- Closes one short side of a platform cart's frame, between two long rails.
- Datum: the cart's centre line and the frame's underside, mm.
- The rails are 34.9 square tube with 3 wall, their centre lines at ±382.5. Their ends are cut at 45°, and the frame is 800 wide outside.
- Corner legs, 76 x 38, are welded underneath.
- A flat tray lies on top.
- At one end of the cart, two handle sockets, 38 wide and 60 high, are welded to the outer face at ±355.
- A porter's 400 N push at the grip, 650 above the frame's middle, twists the part by 130 Nm at each socket.
- Wiped with disinfectant. 400 a year.

The rails' ends settle the joint: the same 34.9 square tube, sawn at 45° at both ends, meets them in a closed corner. Once welded round, no open tube end is left for disinfectant to run into. Top and underside come level with the rails, so tray and legs sit flat.

The length is 800 over the outer points and 730 over the inner ones.

Twist from the handle is the main load, and a closed tube is good at that. With 3 mm of wall, 130 Nm gives 130,000 / (2 × 31.9² × 3) = 21 MPa. The sockets stand close to the corners, so the twist passes into rail and leg within a few centimetres.

S355 in the rails' own section means one stock size for the frame. There are no holes; sockets and legs are welded on, and the part is powder-coated with the frame.

The part in FreeCAD (millimetres):

```python
"""Cart end. It lies along z, from one rail's centre line to the other's; x points out of the cart and y up.
The origin is the middle of the section, 382.5 from the cart's centre line and 17.5 above the frame's underside."""

import math
import FreeCAD as App
import Part
from FreeCAD import Vector

CART_W = 800
CART_TUBE = 34.925
FRAME_WALL, FRAME_R = 3, 4
END_L = CART_W - CART_TUBE


def rounded_bar(w, h, r, z, length):
    bar = Part.makeBox(w, h, length, Vector(-w / 2, -h / 2, z))
    return bar.makeFillet(r, [e for e in bar.Edges if e.BoundBox.ZLength > length / 2])


def box_tube(w, h, wall, r, z, length):
    outer = rounded_bar(w, h, r, z, length)
    inner = rounded_bar(w - 2 * wall, h - 2 * wall, r - wall, z, length)
    return outer.cut(inner)


def frame_tube(z, length):
    return box_tube(CART_TUBE, CART_TUBE, FRAME_WALL, FRAME_R, z, length)


length = END_L
start = -45
end = 45

stick = frame_tube(-50, length + 100)

# the side view between the two mitres, wider than the tube
x = CART_TUBE
start_rise = x * math.tan(math.radians(start))
end_rise = x * math.tan(math.radians(end))
side = Part.makePolygon([
    Vector(-x, -x, -start_rise),
    Vector(x, -x, start_rise),
    Vector(x, -x, length + end_rise),
    Vector(-x, -x, length - end_rise),
    Vector(-x, -x, -start_rise),
])
mitred = Part.Face(side).extrude(Vector(0, 2 * x, 0))

result = stick.common(mitred)
Part.show(result)
```
